- 40 a year, for a switchboard in a dusty room with occasional drips.
- Closes the main breaker's compartment but leaves the breaker's front in reach. The breaker is racked 60 mm forward with the door shut.
- Datum: lower left corner of the 700 × 800 mm field; x right, y back from the door face, z up. Neighbouring doors begin 4 mm outside the field.
- The breaker's collar is centred at x 305, z 398. A clip-in sealing frame surrounds it: 283.2 × 243.2 mm body, 330 × 290 mm flange.
- Carcass face at y 25, with 8 mm foam to be squeezed by a quarter.
- Hinge axis x 11.5, y 7.5: 5 mm pin above, 4 mm below. The door is earthed through these pivots.
- Locks, 22 mm, at x 635, z 65 and 735.
- Restraint rope, 3 mm, at x 200, y 11.
- It also carries a 140 × 42 mm name plate with two holes 130 mm apart.

The breaker must slide through a shut door, so the door needs one large opening in the right place. It is laser-cut from 1.9 mm steel, folded and powder coated; 40 a year don't pay for a punch of that size.

The opening is 284 × 244 mm, which leaves 0.4 mm round the sealing frame's body. The frame's flange covers its edge by 23 mm. It is centred on the breaker's collar, 45 mm left of the door's middle.

Four flanges, 19 mm deep, stiffen the sheet round the opening. Their rim stops 6 mm from the carcass and squeezes the 8 mm foam by 25%. The pan measures 692 × 792 mm, 8 mm short of each neighbour.

The name plate sits at the upper left, clear of the sealing frame. Its 2.3 mm pilot holes take 2.9 mm tapping screws. Pivot holes of 5.3 and 4.3 mm give the two pins 0.3 mm of play. These holes and the flange round them are masked while the door is coated: powder would cut off the door's earth and take about half of that play.

The model, in CadQuery:

```python
"""Main breaker door."""

import cadquery as cq

SHEET = 1.9  # carcass, doors, covers, mounting plates, and the partitions that carry terminals
CORNER_GAP = 0.2  # between the flanges of a pan; the weld that closes it is not drawn
CABLE_ROOM = 800  # under the main breaker
GAP = 8
PAN = 19
PIVOT = 7.5  # from the door's face and edge
PIVOT_X = GAP / 2 + PIVOT
PIN_HOLE = 5.3
DOG_HOLE = 4.3
STAY_HOLE = 3.5
STAY_Y = 11
STAY_X = 200  # from the hinge edge, where its loop hangs clear of the devices
LOCK_INSET = 65
LOCK_FLATS = 20.2  # of the lock's 22.5 hole
DEVICE_HOLE = 22.5
BEZEL_CUTOUT = (284, 244)
NAME_SCREWS = [(-65, 0), (65, 0)]
NAME_PILOT = 2.3
ACB_X, ACB_Z = 305, 1198  # middle of the fascia
WIDE, HIGH = 700, 800
NAME_X, NAME_Z = 128, HIGH - 93


def folded(plane, origin, u0, u1, deep, radius, length):
    """A sheet with a flange folded back at either end."""
    bend = radius + SHEET
    return (
        cq.Workplane(plane, origin=origin)
        .moveTo(u0, deep)
        .lineTo(u0, bend)
        .tangentArcPoint((u0 + bend, 0), relative=False)
        .lineTo(u1 - bend, 0)
        .tangentArcPoint((u1, bend), relative=False)
        .lineTo(u1, deep)
        .lineTo(u1 - SHEET, deep)
        .lineTo(u1 - SHEET, bend)
        .tangentArcPoint((u1 - bend, SHEET), relative=False)
        .lineTo(u0 + bend, SHEET)
        .tangentArcPoint((u0 + SHEET, bend), relative=False)
        .lineTo(u0 + SHEET, deep)
        .close()
        .extrude(length)
    )


def pan(x0, x1, z0, z1, deep, radius):
    """A sheet on y = 0 with four flanges folded back."""
    bend, end = radius + SHEET, SHEET + CORNER_GAP
    upright = folded("XY", (0, 0, z0 + bend), x0, x1, deep, radius, z1 - z0 - 2 * bend)
    across = folded("ZY", (x1 - bend, 0, 0), z0, z1, deep, radius, x1 - x0 - 2 * bend)
    x, z = (x0 + x1) / 2, (z0 + z1) / 2
    sides = (
        cq.Workplane("XZ", origin=(0, deep, 0))
        .pushPoints([(x0 + SHEET / 2, z), (x1 - SHEET / 2, z)])
        .rect(SHEET, z1 - z0 - 2 * end)
        .extrude(deep - bend)
    )
    ends = (
        cq.Workplane("XZ", origin=(0, deep, 0))
        .pushPoints([(x, z0 + SHEET / 2), (x, z1 - SHEET / 2)])
        .rect(x1 - x0 - 2 * end, SHEET)
        .extrude(deep - bend)
    )
    return upright.union(across).union(sides).union(ends)  # the flanges close up at the corners


def leaf(wide, high, radius=SHEET):
    """The pan of a door or cover for an opening of that size."""
    return pan(GAP / 2, wide - GAP / 2, GAP / 2, high - GAP / 2, PAN, radius)


def flatted(diameter, across, at):
    """Circles with two upright flats, which keep a lock or handle from turning in its door."""
    flats = cq.Workplane("XZ").pushPoints(at).rect(across, 2 * diameter).extrude(-SHEET)
    return cq.Workplane("XZ").pushPoints(at).circle(diameter / 2).extrude(-SHEET).intersect(flats)


door = leaf(WIDE, HIGH)

for hole, way in ((PIN_HOLE, 1), (DOG_HOLE, -1)):  # drilled after folding
    door = door.cut(
        cq.Workplane("XY", origin=(PIVOT_X, PIVOT, HIGH / 2)).circle(hole / 2).extrude(way * HIGH / 2)
    )
door = door.cut(
    cq.Workplane("XY", origin=(STAY_X, STAY_Y, HIGH - GAP / 2)).circle(STAY_HOLE / 2).extrude(-SHEET)
)

lock_places = [(WIDE - LOCK_INSET, z) for z in (LOCK_INSET, HIGH - LOCK_INSET)]
door = door.cut(flatted(DEVICE_HOLE, LOCK_FLATS, lock_places))

door = door.cut(
    cq.Workplane("XZ").center(ACB_X, ACB_Z - CABLE_ROOM).rect(*BEZEL_CUTOUT).extrude(-SHEET)
)
door = door.cut(
    cq.Workplane("XZ")
    .center(NAME_X, NAME_Z)
    .pushPoints(NAME_SCREWS)
    .circle(NAME_PILOT / 2)
    .extrude(-SHEET)
)

result = door
```
